Front wheel of a crawler's rubber track: it turns freely and leads the track round. Datum: its axis and middle plane.

The track is 41 mm thick, and the axis is 195 mm above the ground. Inside, the track has two rows of horns, 26 mm high, with 28.7 mm between them at the foot and 33 at the tips. Steel bars carry the load between the rows. The wheel runs in a frame slot 52 mm wide, and fork arms stand 38.5 mm to either side of the middle.

The hub is filled with oil through an M8 × 1 taper plug. It takes two bushes in 36 mm bores, 5 to 23 mm out, with 43 mm recesses to 25. Then come two face seals in housings from 25 to 34, 53 mm wide at the mouth and narrowing inward by 10 degrees a side. The seals' fixed halves sit in collars on the axle, 58 mm in diameter, which start 37 out.

Load 18 kN at 36 rpm, 26.3 kN in a blow. Stones, sand. 500 a year.

Hub, web and stepped rim in one piece, 500 times a year, point to a sand casting in 42CrMo4. Only the running faces, the sides of rim and hub, and the bore are turned, and the rim is then induction hardened against sand.

At 280 mm diameter the track passes 14 mm above the ground. The middle rim is 22 wide and runs on the bars with 3 mm to the horns on either side. The treads beside it are 52 mm smaller, 228, so the horns' tips just reach them. They are 46 wide and clear the slot by 3 mm a side.

The web is 16 mm thick. Where it leaves the hub's shoulder, at 108 mm diameter, a blow of 26.3 kN gives 15 MPa. The faces left as cast have 3 degrees of draft, with 6 mm fillets.

The hub is 74 long, 1.5 short of each arm. A 45 degree shoulder between hub and web gives the oil plug a place that a drill can reach.

The model, in FreeCAD:

```python
"""Idler wheel. The middle rim runs on the core bars between the horns, the two treads under the horns."""

import FreeCAD as App
import Part
from FreeCAD import Vector
from math import radians, sin, tan

LEAD_IN = 1
SHOULDER_R = 2
SEAT_PLAY = 0.5
CHAMBER_D = 52
CHAMBER_W = 10
BUSH_D = 36
BUSH_L = 18
BUSH_FLANGE_D = 42
BUSH_FLANGE_T = 2
HOUSING_D = 53
HOUSING_DEPTH = 9
HOUSING_ANGLE = 10
LABYRINTH_D = 60
OIL_PLUG_D = 8
OIL_PLUG_PITCH = 1
OIL_PLUG_THREAD_L = 11
BUSH_SEAT = CHAMBER_W / 2 + BUSH_L
THRUST_OUT = BUSH_SEAT + BUSH_FLANGE_T
HUB_MOUTH = THRUST_OUT + HOUSING_DEPTH
HOUSING_FLOOR_D = HOUSING_D - 2 * HOUSING_DEPTH * tan(radians(HOUSING_ANGLE))
IDLER_D, GUIDE_W, IDLER_TREAD_D, IDLER_W, IDLER_EDGE = 280, 22, 228, 46, 3
IDLER_RIM_D, IDLER_WEB_T, IDLER_HUB_D, IDLER_HUB_L, IDLER_DRAFT, IDLER_FILLET = 196, 16, 76, 74, 3, 6
IDLER_CONE, IDLER_PLUG_OUT, IDLER_PLUG_DRILL_L = 16, 18, 28  # a 45 degree shoulder between hub and web takes the oil plug


def turned(points):
    """A solid of revolution about the z axis from (radius, z) points."""
    corners = [Vector(x, 0, z) for x, z in points]
    face = Part.Face(Part.makePolygon(corners + corners[:1]))
    return face.revolve(Vector(0, 0, 0), Vector(0, 0, 1), 360)


def drilled(d, depth):
    """A blind hole down from z = 0 that ends in the drill's point."""
    return turned([(0, 0), (0, -depth - d / 2 / tan(radians(59))), (d / 2, -depth), (d / 2, 0)])


def tapped(d, pitch, thread_l, drill_l):
    # the thread runs 1 mm out of the face for a clean cut
    thread = Part.makeCylinder(d / 2, thread_l + 1, Vector(0, 0, -thread_l))
    return drilled(d - pitch, drill_l).fuse(thread).removeSplitter()


def hub_profile(face):
    """Diameters and places of a hub's bore from its face inward: the recess in front of the axle's collar, the seal's housing, the bush's seat."""
    flange = BUSH_FLANGE_D + 2 * SEAT_PLAY
    return [(LABYRINTH_D, face), (LABYRINTH_D, HUB_MOUTH), (HOUSING_D + LEAD_IN, HUB_MOUTH), (HOUSING_D - LEAD_IN * tan(radians(HOUSING_ANGLE)), HUB_MOUTH - LEAD_IN / 2),
            (HOUSING_FLOOR_D, THRUST_OUT), (flange, THRUST_OUT), (flange, BUSH_SEAT), (BUSH_D + LEAD_IN, BUSH_SEAT), (BUSH_D, BUSH_SEAT - LEAD_IN / 2)]


def make_hub_bore(face, plug, drill_l):
    """With the oil chamber and its filling hole. A hub takes 14 ml of SAE 30, up to its axis; the air above gives the oil room to expand."""
    half = [(0, face)] + [(d / 2, z) for d, z in hub_profile(face)]
    bore = turned(half + [(x, -z) for x, z in reversed(half)])
    chamber = Part.makeCylinder(CHAMBER_D / 2, CHAMBER_W, Vector(0, 0, -CHAMBER_W / 2))
    hole = tapped(OIL_PLUG_D, OIL_PLUG_PITCH, OIL_PLUG_THREAD_L, drill_l).transformed(plug.toMatrix())
    return bore.fuse(chamber).fuse(hole).removeSplitter()


IDLER_PLUG = App.Placement(Vector((IDLER_HUB_D + IDLER_WEB_T) / 2 + IDLER_CONE - IDLER_PLUG_OUT, 0, IDLER_PLUG_OUT),
                           App.Rotation(Vector(0, 1, 0), 45))


def rounded_face(corners):
    """A face in the XZ plane from (x, z, corner radius); the last corner is sharp."""
    points = [Vector(x, 0, z) for x, z, r in corners]
    edges = []
    end = points[-1]
    for i, (x, z, r) in enumerate(corners):
        at = points[i]
        if r:
            a = (points[i - 1] - at).normalize()
            b = (points[(i + 1) % len(points)] - at).normalize()
            half = a.getAngle(b) / 2
            reach = r / tan(half)
            middle = at + (a + b).normalize() * (r / sin(half) - r)
            start, stop = at + a * reach, at + b * reach
            edges.append(Part.LineSegment(end, start).toShape())
            edges.append(Part.Arc(start, middle, stop).toShape())
            end = stop
        else:
            edges.append(Part.LineSegment(end, at).toShape())
            end = at
    return Part.Face(Part.Wire(edges))


def idler_section():
    """Half the wheel's section: hub, web and rim."""
    lean = tan(radians(IDLER_DRAFT))
    hub, rim, web = IDLER_HUB_L / 2, IDLER_W / 2, IDLER_WEB_T / 2
    guide, cone = GUIDE_W / 2, web + IDLER_CONE
    tread, tip = IDLER_TREAD_D / 2, IDLER_D / 2
    hub_r, rim_r = IDLER_HUB_D / 2, IDLER_RIM_D / 2
    upper = [(tip, guide - IDLER_EDGE, 0), (tip - IDLER_EDGE, guide, 0),
             (tread, guide, SHOULDER_R),
             (tread, rim - IDLER_EDGE, 0), (tread - IDLER_EDGE, rim, 0),
             (rim_r + lean * (rim - web), rim, 0),
             (rim_r, web, IDLER_FILLET), (hub_r + IDLER_CONE, web, IDLER_FILLET), (hub_r, cone, IDLER_FILLET),
             (hub_r - lean * (hub - cone), hub, 0), (0, hub, 0)]
    return rounded_face(upper + [(x, -z, r) for x, z, r in reversed(upper)])


wheel = idler_section().revolve(Vector(0, 0, 0), Vector(0, 0, 1), 360)
wheel = wheel.cut(make_hub_bore(IDLER_HUB_L / 2, IDLER_PLUG, IDLER_PLUG_DRILL_L))

result = wheel
Part.show(result)
```
